This lid closes the water tank of a window cleaning robot, and its top shows through the shell as the filling strip.

Datum: the centre of the shell's opening, at the height of the tank's rim; x across, y along.
- Tank outline, corners rounded 6 mm: (-10.6, 39), (-10.6, -38), (5.5, -38), (20, -23.5), (20, 17), (10.5, 39).
- The tank is moulded in ABS, and its rim reaches 1.4 mm outside this. It carries a tongue 0.9 mm wide and 1 mm high, centred 0.2 mm inside the outline, with a 0.3 mm ridge on top.
- Shell: 2 mm thick, with a round-ended opening of 73 x 20 mm along y. Its outer face rises from about 8 mm at y = -38 to about 28 mm at y = 39.
- Rubber plug: cap 33 x 17.6 mm centred at y = 18.2, 1.2 mm thick, of which 0.3 mm stands proud of the strip. Its 10.6 mm stopper at y = 24 has a bead that grips below 16 mm; its 5.5 mm tether stud at y = 9 grips below 14 mm.
- Permanently watertight in any position.
- 50,000 a year.

A joint that must stay tight in every position is best welded. I choose ABS like the tank's, which welds well by ultrasound, and mould the lid with its parting at the seam.

A flange reaches 1.4 mm beyond the outline and is 2.2 mm thick, so the welding horn can bear close beside the joint. Its groove is 1 mm wide and 1 mm deep. It takes the tongue with 0.05 mm of play a side, which the melted ridge fills.

Walls are 1.8 mm. The lid is drawn resting on the ridge, and sinks 0.3 mm as that melts. The body follows the slope of the shell and then lies about 0.6 mm under it. Only the strip rises through the opening, with 0.15 to 0.3 mm of gap round it, and ends 0.3 mm below the shell's face.

A recess in the strip takes the plug's cap. Below it, two necks with bores of 10 and 5.2 mm end at 16 and 14 mm as drawn, where the plug's beads snap under their edges. The plug sits in the lid, so the weld lowers both alike. The smaller bore has a tapered lead-in for the stud.

The model, in build123d:

```python
"""Tank lid, in the robot's coordinates: the brief's datum lies at (21, -80, 60)."""

import math
from functools import cache
from build123d import *

WALL = 2
THIN = 1.8  # wall of the inner mouldings
DRAFT = 1
TOP_LINE = [(0, 95), (23, 93), (39, 89.3), (56, 83.5), (77, 76.7), (101, 71), (123, 67.5), (145, 65)]  # (y, z)
CROWN_R = 800
STRIP_X, STRIP_Y, STRIP_L, STRIP_W = 21, -80, 73, 20
PLUG_Y, PLUG_L, PLUG_W, PLUG_T = -61.8, 33, 17.6, 1.2
FILLER_Y = -56
FILLER_D = 10
NECK_Z = 76
TETHER_Y, TETHER_D, TETHER_Z = -71, 5.2, 74
TANK_OUTLINE = [(10.4, -41), (10.4, -118), (26.5, -118), (41, -103.5), (41, -63), (31.5, -41)]
TANK_SEAM = 60
TANK_GAP = WALL + 0.4  # the lid's shoulder under the top face
WELD_FLANGE, WELD_FLANGE_T = 1.4, 2.2  # the horn bears on the lid's flange, the nest under the tank's
WELD_TONGUE, WELD_TONGUE_H, WELD_PLAY, WELD_RIDGE = 0.9, 1, 0.05, 0.3
TANK_LID_Z = TANK_SEAM + WELD_RIDGE  # the lid is drawn on the energy director, before that melts and the flanges meet


def tapered(outline, z_wide, z_narrow, angle=DRAFT):
    """A drafted extrusion of an outline, which has its drawn size at z_wide."""
    solid = Solid.extrude_taper(outline.face(), Vector(0, 0, abs(z_narrow - z_wide)), angle)
    return (solid if z_narrow > z_wide else solid.mirror(Plane.XY)).moved(Pos(Z=z_wide))


def slab(outline, z0, z1):
    """A straight extrusion of an outline between two heights."""
    return Compound([Solid.extrude(face, (0, 0, z1 - z0)).moved(Pos(Z=z0)) for face in outline.faces()])


def posts(spots, d, z_root, z_tip, angle=0.7):
    """Drafted bosses, or cores, that have the diameter d at their tips."""
    high = abs(z_tip - z_root)
    root = d / 2 + high * math.tan(math.radians(angle))
    return [Solid.make_cone(root, d / 2, high, Plane((x, y, z_root), z_dir=(0, 0, z_tip - z_root))) for x, y in spots]


def oblong(length, width, at=(0, 0), angle=0):
    with BuildSketch() as outline:
        with Locations(at):
            SlotOverall(length, width, rotation=angle)
    return outline.sketch


def rounded(corners, radius, grow=0):
    with BuildSketch() as outline:
        Polygon(*corners, align=None)
        fillet(outline.vertices(), radius)
        if grow:
            offset(amount=grow)
    return outline.sketch


@cache
def below_top(depth=0):
    """All that lies under the crowned top face, lowered by depth."""
    line, end = [(-y, z) for y, z in TOP_LINE[:0:-1]] + TOP_LINE, TOP_LINE[-1][0]
    with BuildPart() as body:
        for x in (-75, 0, 75):
            with BuildSketch(Plane.YZ.offset(x)):
                with BuildLine():
                    crest = Spline(*[(y, z - depth - x * x / (2 * CROWN_R)) for y, z in line])
                    Polyline(crest @ 1, (end, 0), (-end, 0), crest @ 0)
                make_face()
        loft()
    return body.part


def strip_outline(grow=0):
    return oblong(STRIP_L + 2 * grow, STRIP_W + 2 * grow, (STRIP_X, STRIP_Y), 90)


def tank_outline(grow=0):
    return rounded(TANK_OUTLINE, 6, grow)


def weld_band(width):
    """A band that runs round the middle of the tank's seam."""
    middle = (WELD_FLANGE - THIN) / 2
    return tank_outline(middle + width / 2) - tank_outline(middle - width / 2)


def plug_outline(grow=0):
    return oblong(PLUG_L + 2 * grow, PLUG_W + 2 * grow, (STRIP_X, PLUG_Y), 90)


def tank_lid_body(depth=0):
    """The lid's outer body, or with a depth its room: a shoulder under the shell and the strip that shows."""
    top = TOP_LINE[0][1]
    with BuildPart() as body:
        add(tapered(tank_outline(-depth), TANK_LID_Z, top, 0.6) & below_top(TANK_GAP + depth))
        strip = tapered(strip_outline(-0.1 - depth), TANK_SEAM + 2, top, 0.5) & below_top(depth)
        add(strip - tapered(plug_outline(THIN), top, TANK_SEAM + 6, 0.6).cut(below_top(depth + PLUG_T - 0.3)) if depth else strip)
    return body.part


filler, tether = [(STRIP_X, FILLER_Y)], [(STRIP_X, TETHER_Y)]
with BuildPart() as lid:
    add(tank_lid_body())
    add(slab(tank_outline(WELD_FLANGE), TANK_LID_Z, TANK_LID_Z + WELD_FLANGE_T))
    add(tank_lid_body(THIN), mode=Mode.SUBTRACT)
    add(slab(weld_band(WELD_TONGUE + 2 * WELD_PLAY), TANK_LID_Z, TANK_LID_Z + WELD_TONGUE_H), mode=Mode.SUBTRACT)
    add(posts(filler, FILLER_D + 2.8, 88, NECK_Z)[0] & below_top(1.6))  # neck
    add(posts(tether, TETHER_D + 2.8, 84, TETHER_Z)[0] & below_top(1.6))
    add(slab(plug_outline(0.1), TANK_SEAM + 6, 95) - below_top(PLUG_T - 0.3), mode=Mode.SUBTRACT)
    add(posts(filler, FILLER_D, 90, NECK_Z - 1, 0.6), mode=Mode.SUBTRACT)
    add(posts(tether, TETHER_D, 90, TETHER_Z - 1, 0.6), mode=Mode.SUBTRACT)
    add(posts(tether, TETHER_D, TETHER_Z + 5, TETHER_Z + 1.2, 14), mode=Mode.SUBTRACT)  # lead-in for the stud

result = lid.part
```
